Both rear suspension arms of a power wheelchair pivot on one common axis across the rear frame, and this part is that axis. Measured from the chair's middle, the frame has 20 mm reamed holes whose outer faces lie 155 mm out on each side; a loose sleeve of 20 mm bore, on which the front half of the chassis rests, fills the way to 171 mm, and each arm's boss runs from 171 to 219 mm on lined bushes of 20 mm bore, while the tyre's inner face passes at 228 mm. Each wheel pushes up with 710 N, 104 mm outside the frame's face, and three times that over a kerb; the arms swing about 7 degrees, mustn't wander outward, and work in rain and road salt, and we need 2,000 a year.

One straight shaft through both arms keeps their bushes in line and needs no fixing in the frame, since the arms hold it from both ends.

The bending at the frame's face is at most 710 N × 104 mm = 74 Nm. On a 19.96 mm round that gives 95 MPa, and 284 MPa over a kerb. C45 bright bar carries this without hardening. It is ground to 19.96 mm so that it slides through the frame and runs in the bushes, then zinc plated against salt.

Only 9 mm lie between the arm's boss and the tyre, too little for a nut. I turn a groove of 19 mm diameter, 1.35 mm wide, at each end for a standard 1.2 mm circlip. It starts 0.1 mm past the boss, so the arm stays free to turn. A land of about 3 mm backs the clip, and the shaft ends at 223.5 mm, 4.5 mm clear of the tyre. Total length is 447 mm, with a 0.5 mm chamfer at each end to lead it in.

The zinc sets the groove's width. DIN 471 gives at least 1.3 mm for this clip, and about 0.01 mm of zinc on each wall leaves 1.33 mm of the 1.35 mm. A groove of 1.25 mm would be 0.05 mm too narrow even before plating.

CAD program (build123d, mm):

```python
"""Swing shaft."""

import math
from build123d import *

def cos(a):
    return math.cos(math.radians(a))


def tan(a):
    return math.tan(math.radians(a))


CLIPS = {8: (16, 1), 9: (18.5, 1.1), 19: (24.4, 1.2)}  # groove: outside, thickness. DIN 6799, and DIN 471 for a shaft of 20
SWING_BOSS = (171, 219)
SHAFT_D = 20


def rounds(ring):
    """For each corner (point, radius) of a ring: where its arc starts, the corner, where it ends, and the arc's weight."""
    ways = [((ring[i - 1][0] - p), (ring[(i + 1) % len(ring)][0] - p)) for i, (p, _) in enumerate(ring)]
    turns = [180 - a.get_angle(b) for a, b in ways]
    legs = [r * tan(t / 2) for (_, r), t in zip(ring, turns)]
    fits = [min(1, (b.length - 0.4) / max(legs[i] + legs[(i + 1) % len(ring)], 1e-9)) for i, (_, b) in enumerate(ways)]
    legs = [leg * min(fits[i - 1], fits[i]) for i, leg in enumerate(legs)]
    return [(p + a.normalized() * leg, p, p + b.normalized() * leg, cos(t / 2)) for (p, _), (a, b), leg, t in zip(ring, ways, legs, turns)]


def outline(corners, plane=Plane.XY, w=0):
    """The face inside corners (u, v, radius), at height w over the plane."""
    arcs = rounds([(plane.from_local_coords((c[0], c[1], w)), c[2]) for c in corners])
    edges = []
    for (a, p, b, k), after in zip(arcs, arcs[1:] + arcs[:1]):
        if (a - b).length > 1e-6:
            edges.append(Edge.make_three_point_arc(a, (a + b + p * 2 * k) / (2 + 2 * k), b))
        edges.append(Edge.make_line(b, after[0]))
    return Face(Wire(edges))


def turned(profile):
    with BuildPart() as piece:
        with BuildSketch(Plane.XZ):
            add(outline([(*c, 0)[:3] for c in profile]))
        revolve(axis=Axis.Z)
    return piece.part


def shaft(steps, chamfer=0.5):
    """The outline (r, z) of a stepped shaft from (diameter, from, to) rows, with a lead-in at each end."""
    points = [(d / 2, z) for d, *ends in steps for z in ends]
    (r0, z0), (r1, z1) = points[0], points[-1]
    return [(r0 - chamfer, z0), (r0, z0 + chamfer), *points[1:-1], (r1, z1 - chamfer), (r1 - chamfer, z1)]


def double_ended(steps):
    """Rows for both halves of a shaft from those of the half at z > 0."""
    return [(d, -b, -a) for d, a, b in steps[:0:-1]] + [(steps[0][0], -steps[0][2], steps[0][2])] + steps[1:]


def clip_end(d, groove, at, end, room=0.05):
    """Rows for a clip's groove, 0.1 past what it holds and wider than the clip by room, and the land behind it."""
    far = at + 0.1 + CLIPS[groove][1] + room
    return [(groove, at + 0.1, far), (d, far, end)]


def swing_shaft_steps():
    # DIN 471 gives a groove of at least 1.3, and zinc narrows it
    return double_ended([(SHAFT_D - 0.04, 0, SWING_BOSS[1] + 0.1), *clip_end(SHAFT_D - 0.04, 19, SWING_BOSS[1], SWING_BOSS[1] + 4.5, 0.15)])


steps = swing_shaft_steps()

points = shaft(steps)

result = turned([(0, points[0][1]), *points, (0, points[-1][1])])
```
